- Holds a hi-hat clutch's bottom nut on the tube and locks it there when a bolt pulls it down.
- Datum: the tube's axis and lower end.
- Tube: 7/16-20 UNF, running right through.
- Pocket in the cast nut: 17.8 mm round, with a slot 12 mm wide reaching 14.5 mm out, widening 2° a side upward. Its floor is 2.7 mm up, its open top 15 mm up under a felt.
- Leave 0.6 mm for the insert to move down.
- Bolt: M5, tilted 33° to the tube, rising inward from a collar centred 13.9 mm out and 1.8 mm up. It reaches 8.8 mm from the collar. The pocket's floor under it lies square to the bolt, 3.4 mm from the collar.
- Bolt torque up to 3 N·m, so about 3 kN of pull, partly sideways against the slot's end.
- 6,000 a year.

Both threads take a hard pull in little room, so steel is right. The keyhole outline is the same all the way up, which suits pressing and sintering. The two threads are then drilled and tapped in a jig, and zinc plating protects the part.

The disc is 17.4 mm across, with 3.1 mm of wall round the tube. The tongue, 11.6 mm wide and reaching 14.6 mm out, slides on the slot's end and stops the insert turning. The height is 11.7 mm: flush with the pocket's top and 0.6 mm clear of its floor.

Under the tongue the face is cut square to the bolt, 4 mm from its collar, which keeps the same 0.6 mm there. The bolt engages over 4.8 mm of a thread 6 mm deep. That thread ends 0.8 mm from the tube's, and the drill's end comes within about 0.5 mm, so the drilling depth must be held closely.

The model, in CadQuery:

```python
"""Lock insert. z = 0 is the underside of the cast bottom nut, 3 mm below the tube's lower end.
The insert carries the thread that holds that nut on the tube, and only the top of its tongue shows."""

from math import cos, hypot, radians, sin
import cadquery as cq

UNF_D = 11.11
M4, M5, M6 = 4, 5, 6
PITCH = {M4: 0.7, M5: 0.8, M6: 1}
MOUTH = 11.8  # the countersink of the 7/16 threads
CUP_H = 18
FLOOR = 5.7
INSERT_D = 17.4
FLOAT = 0.6  # the insert stands clear of the pocket's floor, so the key bolt jams the tube's end on its seat in the cast nut
TONGUE_X, TONGUE_W = 14.6, 11.6
KEY_TILT = 33
KEY_X = 13.9
KEY_Z = 4.8
KEY_GRIP = 4
KEY_TAP = 6
KEY_DRILL = 7.2
KEY_SEAT = cq.Plane(
    origin=(KEY_X, 0, KEY_Z),
    xDir=(0, 1, 0),
    normal=(-sin(radians(KEY_TILT)), 0, cos(radians(KEY_TILT))),
)


def keyhole(d, reach, width, corner, blend, height):
    """A disc with a lug toward +x."""
    lug = (
        cq.Workplane("XY")
        .box(reach, width, height, centered=(False, True, False))
        .edges("|Z and >X")
        .fillet(corner)
    )
    return (
        cq.Workplane("XY")
        .circle(d / 2)
        .extrude(height)
        .union(lug)
        .edges("|Z")
        .filter(lambda e: e.Center().x > 1 and abs(hypot(e.Center().x, e.Center().y) - d / 2) < 0.001)
        .fillet(blend)
    )


def insert_blank():
    bottom = FLOOR + FLOAT
    blank = keyhole(INSERT_D, TONGUE_X, TONGUE_W, 0.7, 1.2, CUP_H - bottom).translate((0, 0, bottom))
    below_seat = cq.Workplane(KEY_SEAT).workplane(offset=KEY_GRIP).rect(60, 60).extrude(-30)
    return blank.cut(below_seat)


key_tap = cq.Workplane(KEY_SEAT).workplane(offset=KEY_GRIP).circle(M5 / 2).extrude(KEY_TAP)
key_drill = cq.Workplane(KEY_SEAT).workplane(offset=KEY_GRIP).circle((M5 - PITCH[M5]) / 2).extrude(KEY_DRILL)

result = (
    insert_blank()
    .faces(">Z")
    .workplane(origin=(0, 0, CUP_H))
    .cskHole(UNF_D, MOUTH, 90)
    .cut(key_tap)
    .cut(key_drill)
)
```
